A lever's eye, 10 mm wide with a 10 mm bore, swings on this pin between the two ears of a rod clevis. Taking the pin's middle as datum, the ears run from 5.1 to 9 mm on each side, with holes of 10.01 mm in which the pin must turn freely with no more than 0.2 mm of play. The eye loads it with 804 N across, in both directions, and up to 300 N can push it endways. Bought DIN 471 10 x 1 circlips (1 mm thick, free bore 9.3 mm, groove 9.6 h10 and at least 1.1 mm wide) stop it outside the ears, with 2.5 mm of total float at most. Room along the axis is 32 mm, float included. The air is indoor and sometimes damp, and a bar-turning shop makes 20,000 a year.

With a ring at each end the pin needs no head, so it can be turned from 10 mm bar in one set-up. Free-cutting steel 11SMnPb30 is ample: 804 N over two full sections is 5 MPa in shear.

Bar left at 10 mm could bind once zinc plated, so I skim it to 9.94 mm. The groove floors are 9.54 mm, which the rings grip, and 8 microns of zinc brings them to 9.556 mm, within 9.6 h10. The 0.2 mm shoulder has 6.1 mm² and sees 49 MPa at 300 N.

The grooves run from 9.5 to 11 mm either side of the middle, well outside the shear planes at 5.1 mm. At 1.5 mm wide they suit a stock blade, and the float comes to 2 mm. The length of 27 mm sweeps 29 mm with that float. The 0.5 mm end chamfers narrow the tips to 8.94 mm, so a ring starts on easily.

CAD program (build123d, mm):

```python
"""Pin."""

from build123d import *

HOLE_D = 10  # H9 once plated, for the ISO 8140 pin
EXTERNAL_CIRCLIP_GROOVE = 9.6  # groove diameter, upper limit
UNDERSIZE = 0.06  # off pin and grooves alike, so that the shoulders keep the 0.2 of DIN 471
PIN_D = HOLE_D - UNDERSIZE  # 10 h11 once plated
PIN_L = 27
PIN_CHAMFER = 0.5
GROOVE_SPAN = 19  # between the grooves
GROOVE_W = 1.5  # wider than the 1.1 of DIN 471; the outer wall carries the ring
GROOVE_AT = (GROOVE_SPAN + GROOVE_W) / 2  # from the pin's middle
GROOVE_D = EXTERNAL_CIRCLIP_GROOVE - UNDERSIZE  # 9.6 h10 once plated

with BuildPart() as pin:
    with BuildSketch(Plane.XZ) as half:
        Rectangle(PIN_D / 2, PIN_L, align=(Align.MIN, Align.CENTER))
        chamfer(half.vertices().group_by(Axis.X)[-1], PIN_CHAMFER)
        with Locations((GROOVE_D / 2, -GROOVE_AT), (GROOVE_D / 2, GROOVE_AT)):
            Rectangle(PIN_D, GROOVE_W, align=(Align.MIN, Align.CENTER), mode=Mode.SUBTRACT)
    revolve(axis=Axis.Z)

result = pin.part
```
